Between a taped cover glass and the display behind it lies a 2 mm gap that must be closed against dust and stray light, without pushing the glass off its tape. Taking the centre of the display window on the tape's rear face as datum, the window is 84 x 56.5 mm with 4 mm corners, and a 5 mm camera window lies 36 mm above; the surrounding ledge leaves an opening of 91.5 x 64 mm, with a 12.5 mm wide bay reaching 42.2 mm up for the camera, while the display's edge lies 30.4 mm above and below the datum and 44.3 mm to the left. The gap must stay closed for the product's life indoors, and 10,000 are used a year.

Light force matters more than strength, so the gasket is very soft polyurethane foam with adhesive on one side. It is flat, and a steel-rule die cuts it in one stroke.

- **Thickness:** 3 mm, squeezed by a third to fill the 2 mm gap and take up tolerances.
- **Force:** such foam pushes back with about 5 kPa at that squeeze. Over roughly 1,000 mm² that is 5 N on the glass tape.
- **Web:** 3.2 mm all round. It leaves 0.6 mm to the ledge and overlaps the display's edge by about 2.2 mm above, below and on the left.
- **Camera:** the same web rings the 5 mm window and joins the main frame, so one piece also keeps the display's glare from the lens.

The part in CadQuery (millimetres):

```python
"""Face gasket."""

import cadquery as cq

WINDOW_W, WINDOW_H, WINDOW_R = 84, 56.5, 4
CAMERA_V, CAMERA_WINDOW = 36, 5
FOAM_T = 3
SEAL_WEB = 3.2

camera_r = CAMERA_WINDOW / 2 + SEAL_WEB

outline = (
    cq.Workplane("XY")
    .rect(WINDOW_W + 2 * SEAL_WEB, WINDOW_H + 2 * SEAL_WEB)
    .extrude(FOAM_T)
    .edges("|Z")
    .fillet(WINDOW_R + SEAL_WEB)
)

camera_tab = (
    cq.Workplane("XY")
    .moveTo(-camera_r, WINDOW_H / 2)
    .lineTo(-camera_r, CAMERA_V)
    .threePointArc((0, CAMERA_V + camera_r), (camera_r, CAMERA_V))
    .lineTo(camera_r, WINDOW_H / 2)
    .close()
    .extrude(FOAM_T)
)

camera_window = (
    cq.Workplane("XY")
    .center(0, CAMERA_V)
    .circle(CAMERA_WINDOW / 2)
    .extrude(FOAM_T)
)

window = (
    cq.Workplane("XY")
    .rect(WINDOW_W, WINDOW_H)
    .extrude(FOAM_T)
    .edges("|Z")
    .fillet(WINDOW_R)
)

result = outline.union(camera_tab).cut(camera_window).cut(window)
```
